Design a pivot pin for the linkage that keeps a crane's weight bucket, and in a second place its camera mount, level.

Measure from the middle of the joint. Two aluminium levers, each 10 mm thick, have their inner faces at 23 mm to either side and are reamed to 12 mm. A rod's eye, 12 mm wide, sits in the middle. It swings on the pin through about 66°, in one place on PTFE-lined bushes with a 12 mm bore. Loose spacers fill the gaps. Retaining washers with M6 screws go on the levers' outer faces.

The rod pulls with about 4 kN when the arm is at its steepest. Movement is slow, and the joint gets no regular grease. The yearly need is 40.

A 4 kN pull at the middle of a 56 mm span is severe for a 12 mm pin. Bending is 4,000 × (56 / 4 − 12 / 8) = 50 N m, and 50,000 / 168 gives about 300 MPa. Soft free-cutting stainless would be at or past its yield, so the pin is 420 stainless, hardened and tempered.

Hardness also suits the PTFE-lined bushes, which want a hard, smooth partner. The pin is faced, turned and tapped first, then hardened and ground to 11.96 mm, which leaves 0.04 mm in the reamed levers.

It is 65.8 mm long against 66 mm over the levers. The washers therefore seat on the levers before they touch the pin.

Each end has an M6 thread 15 mm deep. The holes stop well short of the middle, where bending is highest. Small chamfers help the pin through the bores.

The part in CadQuery (millimetres):

```python
"""Lever pin."""

import math
import cadquery as cq

LEVER_T = 10
LEVER_GAP = 46
EYE_HOLE = 12
PITCH = {3: 0.5, 4: 0.7, 5: 0.8, 6: 1, 8: 1.25, 10: 1.5, 12: 1.75, 16: 2}


def tan(degrees):
    return math.tan(math.radians(degrees))


def tapped(top, size, depth):
    """A blind thread, drilled three pitches deeper."""
    drill = round(size - PITCH[size], 2)
    bottom = top - depth - 3 * PITCH[size]
    return (
        cq.Workplane("XZ")
        .polyline([
            (0, top),
            (size / 2, top),
            (size / 2, top - depth),
            (drill / 2, top - depth),
            (drill / 2, bottom),
            (0, bottom - drill / 2 / tan(59)),
        ])
        .close()
        .revolve(360, (0, 0), (0, 1))
    )


d = EYE_HOLE - 0.04
length = LEVER_GAP + 2 * LEVER_T - 0.2
thread = 6

hole = tapped(length / 2, thread, 2.5 * thread)

result = (
    cq.Workplane("XY")
    .cylinder(length, d / 2)
    .faces("|Z")
    .chamfer(0.6)
    .cut(hole)
    .cut(hole.mirror("XY"))
)
```
